This gear slows a toy drone's motor from 46,000 rpm to about 6,700 rpm at the propeller shaft.

Its partner is an 8-tooth nylon pinion: module 0.4, 20°, profile shift +0.45, on centres of 12.6 mm. From the shell seam, the pinion's teeth span z = −7.4 to −4.4.

The gear is pressed from below on a steel shaft, whose knurl measures 1.9 mm over the crests and runs from z = −8.4 to −4.8. A bronze bush, 5 mm across, ends at z = −4 directly above. In flight, 0.56 N of rotor thrust pulls the gear up against that bush, so some end float is needed. The fixed plate round the bush also ends at z = −4. The pod's floor is at z = −8, with a 5.6 mm hole under the shaft.

Peak torque is 6.7 mN·m. There is no lubricant. Light weight counts.

The centres and pinion fix the teeth: 2 x 12.6 / 0.4 − 8 = 55, a ratio of 6.875. A profile shift of −0.45 balances the pinion's and keeps the standard centres.

Acetal runs dry against nylon and moulds accurately. Teeth and bore are formed in the same mould half so that they run true. The 2 mm face lies inside the pinion's 3 mm, so small height errors don't matter. Tooth force at peak is only 6.7 / 11 / cos 20° = 0.65 N, which allows a 1 mm web with six 4.2 mm holes.

The hub is 4.4 mm across and 4 mm long. Its 1.8 mm bore is 0.1 mm tight on the knurl. Its upper end is a narrowed nose that runs on the bush and takes the thrust. It is pressed on to leave 0.4 mm of float.

The model, in build123d:

```python
"""Main gear."""

import math
from build123d import *

MODULE = 0.4
GEAR_TEETH = 55
SHIFT = 0.45
BACKLASH = 0.055
PLATE_Z = -4
END_FLOAT = 0.4
GEAR_Z, GEAR_W, GEAR_HUB_D, SHAFT_END = -6.9, 2, 4.4, -8.4
KNURL_D = 1.9
KNURL_TOP = -4.8
BITE = 0.1  # by so much across the bore is tight on the knurl


def slope(degrees):
    return math.tan(math.radians(degrees))


def gear_plan(teeth, shift, height=1.0):
    """Involute teeth at 20 degrees, the first on +x."""
    pitch = MODULE * teeth / 2
    base, tip, root = pitch * math.cos(math.radians(20)), pitch + MODULE * (height + shift), pitch - MODULE * (1.4 - shift)
    involute = lambda r: math.tan(a := math.acos(min(base / r, 1))) - a
    half = lambda r: (MODULE * (math.pi / 2 + 2 * shift * slope(20)) - BACKLASH) / (2 * pitch) + involute(pitch) - involute(r)
    start = max(base, root)
    with BuildSketch() as plan:
        with BuildLine():
            for k in range(teeth):
                at = lambda r, way, k=k: Vector(r, 0).rotate(Axis.Z, 360 * k / teeth + way * math.degrees(half(r)))
                for way in (1, -1):
                    ThreePointArc(*(at(r, way) for r in (start, (start + tip) / 2, tip)))
                    if start > root:
                        Line(at(root, way), at(start, way))
                Line(at(tip, -1), at(tip, 1))
                Line(at(root, 1), at(root, -1, k + 1))
        make_face()
    return plan.sketch


with BuildPart() as gear:
    extrude(gear_plan(GEAR_TEETH, -SHIFT).moved(Pos(0, 0, GEAR_Z)), GEAR_W, dir=(0, 0, 1))
    # thin web with six holes
    with Locations((0, 0, GEAR_Z), (0, 0, GEAR_Z + GEAR_W)):
        Cylinder(9.1, GEAR_W - 1, mode=Mode.SUBTRACT)
    with PolarLocations(5.8, 6):
        Cylinder(2.1, 30, mode=Mode.SUBTRACT)
    # hub, pressed on the shaft's knurl; its nose runs on the lower bush
    top, bore = PLATE_Z - END_FLOAT, (KNURL_D - BITE) / 2
    with BuildSketch(Plane.XZ):
        Polygon((0, SHAFT_END), (GEAR_HUB_D / 2, SHAFT_END), (GEAR_HUB_D / 2, top - 0.4), (GEAR_HUB_D / 2 - 0.4, top), (0, top), align=None)
    revolve(axis=Axis.Z)
    with BuildSketch(Plane.XZ):
        Polygon((0, SHAFT_END), (bore, SHAFT_END), (bore, KNURL_TOP), (bore + 0.25, top), (0, top), align=None)
    revolve(axis=Axis.Z, mode=Mode.SUBTRACT)

result = gear.part
```
